- Carries charging current through the plastic wall of a mobile robot, and supports a charging contact that a dock's spring presses.
- Datum: the wall's outer face. The wall is 3 mm thick, with a 7.2 mm hole for the bush.
- Outside: a 5 mm thick brass contact strip, tapped M3, lies on the wall.
- Inside: a ring terminal for M3, at one of each contact's two bushes. The M3 screw passes through terminal and bush into the strip.
- Current: 5 A, from the dock into a pack of 25.6 V nominal.
- The joint must stay tight for years although the plastic creeps.
- Two bushes to a contact and two contacts to a robot: 400 a year.

If the screw squeezed the plastic, creep would loosen the joint and its resistance would rise. The bush therefore makes a solid metal stack: terminal, bush, contact.

Free-cutting brass C360 conducts well and is turned, drilled and parted off in one chucking.

The body is 7 mm in diameter, 0.1 under its hole on each side, and 3.1 long. That is 0.1 more than the wall's nominal 3 mm, so the bush meets the strip before such a wall is pinched. But the wall is formed from ABS sheet, and its thickness can stray by 10%, or 0.3 mm: at 3.3 the screw would pinch it with the bush still 0.2 short of the strip. The wall's designer is therefore asked to have its inside spot-faced round each hole before the bushes go in, 13 mm wide, to leave no more than 3 mm, paint included. The body then outreaches even a thick wall by 0.1. A flange of 12 x 2 mm stays behind the wall and gives the terminal a flat seat.

The bore is 3.4, clearance for M3. The remaining ring of brass has 29 mm2 of section, ample for 5 A.

The model, in build123d:

```python
"""Contact bush."""

from build123d import *

CLEAR = {3: 3.4, 4: 4.5, 5: 5.5, 6: 6.6, 8: 9}  # ISO 273 clearance holes
BOND = 0.1  # by which the body is longer than the wall is thick
SHELL = 3  # wall of the formed shells, and the most that the spot-face round each hole leaves
CONTACT_BUSH_D, CONTACT_FLANGE, CONTACT_FLANGE_T = 7, 12, 2


def turned(*profile, mode=Mode.ADD):
    """A revolve about z of the corners (radius, z)."""
    with BuildSketch(Plane.XZ, mode=Mode.PRIVATE) as section:
        Polygon(*profile, align=None)
    revolve(section.sketch, Axis.Z, mode=mode)


bore, r, back = CLEAR[3] / 2, CONTACT_BUSH_D / 2, -SHELL - BOND
with BuildPart() as bush:
    turned((bore, 0), (r, 0), (r, back), (CONTACT_FLANGE / 2, back), (CONTACT_FLANGE / 2, back - CONTACT_FLANGE_T), (bore, back - CONTACT_FLANGE_T))

result = bush.part
```
